Four of these hold the plastic body of a reception robot on its steel base plate. Heights count from the plate's top, radii from the robot's axis.

The plate is 15 mm thick. At each place it has a 9 mm hole at radius 194 for an M5 screw from below, and a 26 mm wide notch in its rim from radius 207 outward. The body must be able to shift 2 mm any way before it is tightened. The shell's inner wall stands at about radius 213, and its hem must end up 35 mm below the plate's top.

A drive wheel and its carriage leave you 15 mm to each side of the hole's radius, and room inward to radius 180.

Loads on each: 84 N upward when someone presses the screen, 95 N downward when someone leans on the shoulder. Build rate: 400 a year.

The lug has to sit on the plate, hold the wall and set the hem's height. So it is a block 36 mm high on the plate, with a leg that passes through the notch and ends flush with the hem, 35 mm down. Shell and leg can then be bonded standing on a flat bench.

The leg is 22 mm wide and begins at radius 209, which leaves 2 mm of float in the notch, inward and to each side. The outer face is curved to the wall: 22 × 71 mm, so 95 N shears the glue with only 0.06 MPa.

A 6.4 mm hole, 14 mm deep, takes an M5 threaded insert. A 12.4 mm recess takes its 12 mm flange, which spans the plate's 9 mm hole, so the screw clamps metal on metal. With the body shifted by the full 2 mm, the flange falls 0.5 mm short of the hole's edge on one side, but still bears on some 260° of it.

It is printed in PETG on its side, so that the pull runs along the layers.

The part in CadQuery (millimetres):

```python
"""Body lug. Its leg ends flush with the hem, which gives its height, and enters a notch in the base plate's rim.

The part's origin is on the screw's axis at the plate's top, 194 from the robot's axis; X points outward.
HEM, TOP, PLATE_Z and the heights in TRUNK count from the floor."""

import math
import cadquery as cq

HEM, TOP = 50, 998
WALL = 4
BOND = 0.15  # glue line behind the formed walls
PAST = 10  # each half's section is centred this far past the parting, for draft
TRUNK = [(10, 220, 220, 2.0), (130, 220, 218, 2.0), (240, 214, 205, 2.05), (340, 206, 186, 2.15), (440, 199, 167, 2.3), (540, 195, 153, 2.35),
         (660, 194, 146, 2.3), (780, 195, 140, 2.3), (900, 197, 131, 2.3), (TOP, 197, 122, 2.3), (1050, 196, 116, 2.3)]
LUG_R, LUG_ANGLE, LUG_W, LUG_H, LUG_LEG_R = 194, 30, 22, 36, 209
LUG_INSERT_D = 6.4
LUG_FLANGE_D = 12
LUG_FLANGE_T = 1
PLATE_Z = 70
PLATE_T = 15
PLATE_TOP = PLATE_Z + PLATE_T


def polar(r, angle):
    return r * math.cos(math.radians(angle)), r * math.sin(math.radians(angle))


def half_section(z, a, b, n):
    points = []
    for k in range(17):
        c, s = polar(1, 180 * k / 16)
        r = (abs(c) ** n + abs(s) ** n) ** (-1 / n)
        points.append(cq.Vector(a * r * c, PAST - (b + PAST) * r * s, z))
    step = math.pi * (b + PAST) / 16
    curve = cq.Edge.makeSpline(points, tangents=[cq.Vector(0, -step, 0), cq.Vector(0, step, 0)],
                               parameters=list(range(17)), scale=False)
    return cq.Wire.assembleEdges([curve, cq.Edge.makeLine(points[-1], points[0])])


def trunk(inset=0.0):
    """One half of the column, facing -Y, so far inside the outer skin."""
    return cq.Solid.makeLoft([half_section(z, a - inset, b - inset, n) for z, a, b, n in TRUNK])


def skin_radius(half, z, bearing):
    """The distance from the robot's axis at which a level ray at height z leaves that half."""
    ray = cq.Edge.makeLine(cq.Vector(0, 0, z), cq.Vector(*polar(300, bearing - 90), z))
    return max(math.hypot(*v.toTuple()[:2]) for v in ray.intersect(half).Vertices())


leg, foot = LUG_LEG_R - LUG_R, HEM - PLATE_TOP
inner = trunk(WALL)
wall = min(skin_radius(inner, z, 90 - LUG_ANGLE + turn)
           for z in (HEM, PLATE_TOP, PLATE_TOP + LUG_H) for turn in (-4, 0, 4)) - BOND / 2

result = (
    cq.Workplane("XZ")
    .polyline([(-9, 0), (leg, 0), (leg, foot + 8), (leg + 1.5, foot), (24, foot), (24, LUG_H), (11, LUG_H), (-9, 16)])
    .close()
    .extrude(LUG_W / 2, both=True)
    .intersect(cq.Workplane("XY", origin=(-LUG_R, 0, foot)).circle(wall).extrude(LUG_H - foot))
    .cut(cq.Workplane("XY").circle(LUG_INSERT_D / 2).extrude(14))
    .cut(cq.Workplane("XY").circle(LUG_FLANGE_D / 2 + 0.2).extrude(LUG_FLANGE_T))
)
```
